- Covers a carrier's drive wheel inside the body, so that loose cables and hands stay off the tread.
- Datum: the top of the 5 thick steel floor plate, below the axle.
- Wheel: 180 diameter, 42 wide, axle 60 above the datum. It moves 10 up and down with its suspension.
- The floor has an opening 192 long for the wheel, and M4 threads at 116 ahead of and behind the axle, 3 outboard of the wheel's middle plane.
- Behind the axle a steel pad for the suspension stands 10 high on the floor. Its edge is 18 inboard of the wheel's middle plane.
- The gearbox's flange reaches the wheel from inside. For service the wheel is drawn off outward, with the guard in place.
- The body's top sheet lies 183 above the datum.
- No load but an occasional knock. Dry halls, some dust.
- 600 a year.

Both sides of the wheel must stay open, one for the gearbox's flange and one for taking the wheel off. That leaves an arch over the tread. It is a strip of 1.5 mm DC01, 42 wide, laser-cut, bent six times and powder coated. It is flush with the wheel on both sides; at 36 wide it would end 6 short of the wheel inboard, where a loose cable could reach the tread. Up to 15 above the datum the strip is only 36 wide, so that the feet stand 3 clear of the suspension's pad and the full width passes 5 above it. The notch that this leaves beside each foot is at least 17 from the tread. Both ends are alike, so the same guard serves a wheel on the carrier's other side, turned half round.

The uprights stand 101 from the axle's line, 11 clear of the tyre and 5 outside the floor's opening. The top is 174 high, 9 below the body's sheet. With the wheel 10 up, 12 mm remains above it. Slopes at 45° join uprights and top. They follow the wheel more closely than square corners would, and still clear it by about 8 at full travel.

The feet turn outward, where a driver reaches the two M4 screws from above. The bends are made from the ends inward, so the strip stays clear of the tool.

The model, in FreeCAD:

```python
"""Wheel guard. z = 0 is the ground, 30 below the brief's datum; the axle is above y = 0, and both screws are at x = 0. Inboard is toward -x."""

import math

import FreeCAD as App
import Part
from FreeCAD import Vector

CLEARANCE = 25
BELLY_T = 5
FLOOR = CLEARANCE + BELLY_T
GUARD_W = 36  # at the feet
ARCH_W, ARCH_Z = 42, 15  # the arch is as wide as the wheel, from so far above the floor
GUARD_T = 1.5
GUARD_Y = 102
GUARD_TOP = 203
GUARD_SCREW = 116
METRIC = {3: (0.5, 3.4, 2.5, 5.5), 4: (0.7, 4.5, 3, 7), 5: (0.8, 5.5, 4, 8.5), 6: (1, 6.6, 5, 10), 8: (1.25, 9, 6, 13), 10: (1.5, 11, 8, 16)}
CLEAR = {d: row[1] for d, row in METRIC.items()}
X = Vector(1, 0, 0)
Z = Vector(0, 0, 1)
SIDES = (1, -1)


def folded(points, thickness, radius):
    """The section of a bent sheet, from the corners of its middle line."""
    lefts = [X.cross((b - a).normalize()) for a, b in zip(points, points[1:])]
    bends = list(zip(lefts, lefts[1:]))
    mitres = [lefts[0], *((m + n) * (1 / (1 + m.dot(n))) for m, n in bends), lefts[-1]]
    corners = {}
    for side in SIDES:
        face = [p + m * (side * thickness / 2) for p, m in zip(points, mitres)]
        radii = [radius if m.cross(n).x * side > 0 else radius + thickness for m, n in bends]
        corners[side] = list(zip(face, [0, *radii, 0]))
    outline = corners[-1] + corners[1][::-1]

    edges = []
    last = outline[-1][0]
    for k, (p, r) in enumerate(outline):
        if r == 0:  # a square end of the sheet
            edges.append(Part.makeLine(last, p))
            last = p
            continue
        u = (outline[k - 1][0] - p).normalize()
        v = (outline[k + 1][0] - p).normalize()
        half = u.getAngle(v) / 2
        start = p + u * (r / math.tan(half))
        middle = p + (u + v).normalize() * (r / math.sin(half) - r)
        end = p + v * (r / math.tan(half))
        edges.append(Part.makeLine(last, start))
        edges.append(Part.Arc(start, middle, end).toShape())
        last = end
    return Part.Face(Part.Wire(edges))


GUARD_HALF = [(GUARD_SCREW + 9, FLOOR + GUARD_T / 2), (GUARD_Y, FLOOR + GUARD_T / 2), (GUARD_Y, 138), (GUARD_Y - GUARD_TOP + 138, GUARD_TOP)]
GUARD_FOLD = GUARD_HALF + [(-y, z) for y, z in GUARD_HALF[::-1]]

line = [Vector(GUARD_W / 2 - ARCH_W, y, z) for y, z in GUARD_FOLD]
guard = folded(line, GUARD_T, GUARD_T).extrude(X * ARCH_W)

# the feet stay clear of the suspension's pad
pad = Part.makeBox(ARCH_W, 3 * GUARD_SCREW, 2 * ARCH_Z, Vector(-GUARD_W / 2 - ARCH_W, -1.5 * GUARD_SCREW, FLOOR - ARCH_Z))
guard = guard.cut(pad)

for s in SIDES:
    guard = guard.cut(Part.makeCylinder(CLEAR[4] / 2, GUARD_T, Vector(0, s * GUARD_SCREW, FLOOR), Z))

result = guard
Part.show(result)
```
